At each end of a bomb disposal robot's hull, the gap between the end frame and the lid behind it has to be closed on top against rain and stones. Sizes run from the hull's middle (x, outward) and from the ground (z).

- Hull sides: welded steel plates, 210 mm apart inside.
- End frame: steel, its inner face at x = 556, its top at z = 281.
- Lid seal: presses down at z = 328, on a band from x = 478 to 490.
- Lifting eyes: an 18 mm hole in each side at x = 528, z = 299. A hook must pass through from outside and turn on the inside.
- No load from the arm; knocks only.
- 60 a year, with no press tools.

A straight sheet from the frame to the lid would be the simplest cover, but at x = 528 it would lie at z = 299, right across the lifting eye. So the plate runs level at z = 281 from the frame to x = 514, and only then climbs to z = 328 at x = 483. That leaves 9 mm under the eye's edge for the hook.

One bend of about 57 degrees does this, so there is no seam along the knee. The sheet is 4 mm S355, laser-cut and folded to a 5 mm inside radius. It is the same family of steel as its neighbours and is welded to the sides. That alone wouldn't keep the rain out: the level end only butts against the frame's inner face, and would leave a seam of 210 mm open. So one unbroken weld, laid from above, runs along both sides and the frame. The plate is 210 mm wide, to fill the space between the sides. Its upper edge ends between x = 478.2 and 483, inside the band where the lid's seal presses. Cut square to the sloping sheet, the edge would reach z = 328 only with its outer corner, and the inner one would lie 2.2 mm lower: the seal would sit on a sharp line. So the slope is cut 3 mm longer, and after welding its edge is ground level at z = 328, which gives the seal a flat almost 5 mm wide. The model below shows the edge as ground.

The part in FreeCAD (millimetres):

```python
"""Nose plate."""

import math
import FreeCAD as App
import Part
from FreeCAD import Vector

HULL_IN = 105
HULL_END = 568
FRAME_T = 12
NOSE_Z = 281
BAY_Z = 328
BAY_END = 490
LID_T = 4
BEND_X = 514
BEND_R = 5  # inside radius


def make_nose_plate():
    run, rise = BEND_X - (BAY_END - 7), BAY_Z - NOSE_Z
    bend = math.atan2(rise, run)
    inside = Vector(BEND_X, 0, NOSE_Z)
    outside = Vector(BEND_X - LID_T * math.tan(bend / 2), 0, NOSE_Z - LID_T)

    # welded without a break to both sides and the end frame
    points = [
        Vector(HULL_END - FRAME_T, 0, NOSE_Z),
        inside,
        Vector(BAY_END - 7, 0, BAY_Z),  # the slope's end is ground level for the lid's seal
        Vector(BAY_END - 7 - LID_T / math.sin(bend), 0, BAY_Z),
        outside,
        Vector(HULL_END - FRAME_T, 0, NOSE_Z - LID_T),
    ]
    profile = Part.Face(Part.makePolygon(points + points[:1]))
    profile.translate(Vector(0, -HULL_IN, 0))
    plate = profile.extrude(Vector(0, 2 * HULL_IN, 0))

    for corner, radius in ((inside, BEND_R), (outside, BEND_R + LID_T)):
        edges = [e for e in plate.Edges if (e.CenterOfMass - corner).Length < 0.01]
        plate = plate.makeFillet(radius, edges)
    return plate


result = make_nose_plate()
Part.show(result)
```
